The patrol robot's 10 kg battery lies on a removable plate under its floor. This part keeps the pack on that plate over sills and in a van. Allow 3 g, so 300 N away from the plate.

Datum: the plate's top, at the pack's middle.
- The pack is 250 (x) by 190 (y) by 130 mm high.
- The plate has M5 threads at x ±25, y ±114, open from above.
- Sockets 12 mm across stand on the pack at x ±52 and further out. Stay 5 mm away from them.
- Two foam pads, 76 x 24 x 3 mm, go between this part and the pack's top, at y ±80.
- Pack and this part go up together through a window of 254 (x) by 260 mm (y), which the plate closes from below.

The space is vented but sheltered. We need 100 a year.

The part has to bridge the pack and reach threads on both sides, so it is a hat folded from one strip of 2 mm 5052 sheet. Laser and press brake need no tool of their own.

Inside it is 196 mm wide, 3 mm clear of the pack on each side, and 132 mm high. That leaves 2 mm over the pack, and the 3 mm pads are squeezed into it.

The strip is 80 mm wide, which keeps it 6 mm from the nearest sockets. The feet end at y ±126, 4 mm inside the window.

The pads press close to the corners. Each takes 150 N at 19 mm from the leg, so the top sees 2.9 N m on 80 x 2 mm: 53 MPa, about a quarter of the yield. Four 5.5 mm holes take the M5 screws.

CAD program (build123d, mm):

```python
"""Battery strap. The plate's top lies at z = 85, with the pack's middle at x = y = 0."""

import math
from build123d import *

def four(x, y, cx=0, cy=0):
    return [(cx + a * x, cy + b * y) for a in (-1, 1) for b in (-1, 1)]


CLEAR = {2: 2.4, 3: 3.4, 4: 4.5, 5: 5.5, 6: 6.6}
TUB_Z0 = 85
BATTERY = (250, 190, 130)
BATTERY_GAP = 2
STRAP_W, STRAP_T, STRAP_SCREWS = 80, 2, four(25, 114)
STRAP_Z = TUB_Z0 + BATTERY[2] + BATTERY_GAP


def both_sides(half):
    """A symmetrical outline from its half with positive first coordinates."""
    return half + [(-p[0], *p[1:]) for p in half[::-1] if p[0]]


def rounded(corners):
    """A face from corners (x, y, radius)."""
    points = [Vector(c[0], c[1]) for c in corners]
    ends = []
    for a, p, b, c in zip(points[-1:] + points, points, points[1:] + points[:1], corners):
        r, u, v = c[2] if len(c) > 2 else 0, (a - p).normalized(), (b - p).normalized()
        half = math.radians(u.get_angle(v)) / 2
        ends.append((p + u * (r / math.tan(half)), p + (u + v).normalized() * (r / math.sin(half) - r), p + v * (r / math.tan(half))) if r else (p, None, p))
    edges = []
    for (start, mid, end), following in zip(ends, ends[1:] + ends[:1]):
        edges += ([Edge.make_three_point_arc(start, mid, end)] if mid else []) + [Edge.make_line(end, following[0])]
    face = Face(Wire(edges))
    return face if face.normal_at().Z > 0 else -face


def prism(corners, plane, start, end):
    """The outline on that plane, from start to end along its normal."""
    return Solid.extrude(plane.offset(start) * rounded(corners), plane.z_dir * (end - start))


def level(z):
    return Plane.XY.offset(z)


def holes(plane, spots, d, depth):
    """Plain holes into the piece under that plane."""
    add([Solid.make_cylinder(d / 2, depth, Plane(plane.from_local_coords((x, y, 0)), z_dir=-plane.z_dir)) for x, y in spots], mode=Mode.SUBTRACT)


def folded(line, t, r):
    """The section of a sheet whose outer face follows line, with its thickness to the left and that inner bend radius."""
    points = [Vector(p) for p in line]
    ways = [(b - a).normalized() for a, b in zip(points, points[1:])]
    outer, inner = [], []
    for p, u, v in zip(points, ways[:1] + ways, ways + ways[-1:]):
        turn, mitre = u.cross(v).Z, Vector(0, 0, 1).cross(u + v) * (t / (1 + u.dot(v)))
        radii = (0, 0) if abs(turn) < 1e-9 else (r + t, r) if turn > 0 else (r, r + t)
        outer.append((p.X, p.Y, radii[0]))
        inner.append((p.X + mitre.X, p.Y + mitre.Y, radii[1]))
    return outer + inner[::-1]


def hat(half, foot, z0, z1, t, lean=0):
    """A hat section that stands on its feet."""
    wide = half + (z1 - z0 - t) * math.tan(math.radians(lean))
    return folded(both_sides([(foot, z0 + t), (wide, z0 + t), (half, z1)]), t, t)


def along_x(section, x0, x1):
    return prism(section, Plane.YZ, x0, x1)


with BuildPart() as strap:
    add(along_x(hat(BATTERY[1] / 2 + 5, STRAP_SCREWS[-1][1] + 12, TUB_Z0, STRAP_Z + STRAP_T, STRAP_T), -STRAP_W / 2, STRAP_W / 2))
    holes(level(TUB_Z0 + STRAP_T), STRAP_SCREWS, CLEAR[5], STRAP_T)

result = strap.part
```
